The right foot of a walking exoskeleton needs a sole under the wearer's shoe. It is screwed under the shoe's heel cup, which is fixed to the machine, and stands on the floor.

Datum: X forward from the ankle axis, Y outward from the wearer's centre plane.

- The heel cup's underside lies 66 mm below the ankle axis, the floor 74 mm below
- Four M4 threads in the cup at (66, 211), (18, 211), (−60, 134), (−16, 82)
- A vertical plate stands beside the sole from X −26 to 64; its inner face is at Y 219
- The heel cup's round wall begins at X −59 and is centred on Y 134; the boss round its rear thread reaches X −65.5; the shoe bends at about X 140
- Keep 60 mm clear of the centre plane, for the other foot
- Load: 914 N, wearer and machine on one foot
- Nothing may stand proud of the tread
- Indoor floors; every gram at the foot is swung at each step
- Two a year

Cup and floor leave exactly 8 mm, so the sole is routed from 6 mm phenolic laminate, and 2 mm of rubber goes under it. The load passes from shoe to floor through the thickness, with little bending. The most comes as the heel lifts: the machine's 198 N on the front edge, 49 mm ahead of the weakest section with its 31 mm of laminate, gives 52 MPa, and the laminate bears about 100 MPa.

The outline runs from X −68, just behind the heel, to X 136, so the shoe can bend in front of it. On the outside a tab reaches Y 219 to meet the upright plate and carry two of the four screws. The other two sit behind the heel and on its inner side. All four are countersunk from below, which keeps their heads out of the tread. Screws 12 mm long reach 6 mm into the cup.

Three windows, each 46 by 70 mm, take mass out under the shoe, with 8 mm bars between them. Two slots of 44 by 6 mm flank the forefoot.

Walking takes a friction coefficient of about 0.2, and bare laminate on a wet or polished floor can give less, so the wearer may fall. A 2 mm sheet of soling rubber is therefore glued under the laminate of both feet, cut out at the windows, slots and screw heads. It grips as the sole of a shoe does. It adds about 35 g a foot, and the 2 mm that the laminate gives up for it save about 40 g.

The upright plate reaches down to the floor, where its bare edge would take load off the rubber. Its designer is asked to end it 2 mm higher, 72 mm below the ankle axis.

CAD program (FreeCAD, mm):

```python
"""Sole right."""

import math
import FreeCAD as App
import Part
from FreeCAD import Vector

PLATE = 6  # 2 mm of rubber, glued under it, fills the rest of the 8 mm between cup and floor
W_UPRIGHT = 219
CLEAR = {3: 3.4, 3.5: 3.9, 4: 4.5, 5: 5.5, 10: 10.5}
HEEL = (-8, 134)
HEEL_R = 51
UPRIGHT_BACK = -26
SOLE_SCREWS = [(66, 211), (18, 211), (-60, 134), (-16, 82)]


def outline(corners):
    """A face through corners (x, y) or (x, y, radius)."""
    points, runs, edges = [Vector(c[0], c[1], 0) for c in corners], [], []
    for k, c in enumerate(corners):
        p, r = points[k], c[2] if len(c) > 2 else 0
        a = (points[k - 1] - p).normalize()
        b = (points[(k + 1) % len(points)] - p).normalize()
        half = a.getAngle(b) / 2
        middle = (a + b).normalize()
        runs.append((p + a * (r / math.tan(half)), p + middle * (r / math.sin(half) - r), p + b * (r / math.tan(half))))
    for run, following in zip(runs, runs[1:] + runs[:1]):
        if (run[0] - run[2]).Length > 1e-6:
            edges.append(Part.Arc(*run).toShape())
        if (run[2] - following[0]).Length > 1e-6:
            edges.append(Part.LineSegment(run[2], following[0]).toShape())
    return Part.Face(Part.Wire(edges))


def oblong(x0, x1, y0, y1, r=0):
    return outline([(x0, y0, r), (x1, y0, r), (x1, y1, r), (x0, y1, r)])


def pad(at, width, height, r=0):
    return oblong(at[0] - width / 2, at[0] + width / 2, at[1] - height / 2, at[1] + height / 2, r)


def slot(at, width, height):
    """A face with fully round ends, long in X."""
    x, y = at
    r = height / 2
    x0, x1 = x - width / 2 + r, x + width / 2 - r
    return Part.Face(Part.Wire([
        Part.LineSegment(Vector(x0, y - r, 0), Vector(x1, y - r, 0)).toShape(),
        Part.Arc(Vector(x1, y - r, 0), Vector(x1 + r, y, 0), Vector(x1, y + r, 0)).toShape(),
        Part.LineSegment(Vector(x1, y + r, 0), Vector(x0, y + r, 0)).toShape(),
        Part.Arc(Vector(x0, y + r, 0), Vector(x0 - r, y, 0), Vector(x0, y - r, 0)).toShape(),
    ]))


def slab(face, z0, z1):
    return face.translated(Vector(0, 0, z0)).extrude(Vector(0, 0, z1 - z0))


def holes(points, d, z0, z1):
    return [Part.makeCylinder(d / 2, z1 - z0, Vector(x, y, z0)) for x, y in points]


def countersinks(points, d, face):
    """90 degrees, for ISO 10642 heads."""
    return [Part.makeCone(1.12 * d + 0.1, d / 2, 0.62 * d + 0.1, Vector(x, y, face), Vector(0, 0, -1)) for x, y in points]


def make_sole():
    """In plan, Y outward from the centre plane; Z runs from its top to the face that takes the rubber."""
    inner, back = HEEL[1] - HEEL_R - 4, HEEL[0] - HEEL_R - 9
    sole = slab(outline([(back, inner - 6, 56), (136, inner + 4, 36), (136, 188, 34), (86, 194, 10), (76, W_UPRIGHT, 3), (UPRIGHT_BACK, W_UPRIGHT, 4), (UPRIGHT_BACK, 189, 4), (back, 176, 22)]), 0, PLATE)
    windows = [slot((84, w), 44, 6) for w in (inner + 14, 180)] + [pad((x, HEEL[1] + 2), 46, 70, 12) for x in (-10, 44, 98)]
    sole = sole.cut([slab(f, 0, PLATE) for f in windows])  # the windows lie under the shoe
    sole = sole.cut(holes(SOLE_SCREWS, CLEAR[4], 0, PLATE))
    return sole.cut(countersinks(SOLE_SCREWS, 4, PLATE))


result = make_sole()
Part.show(result)
```
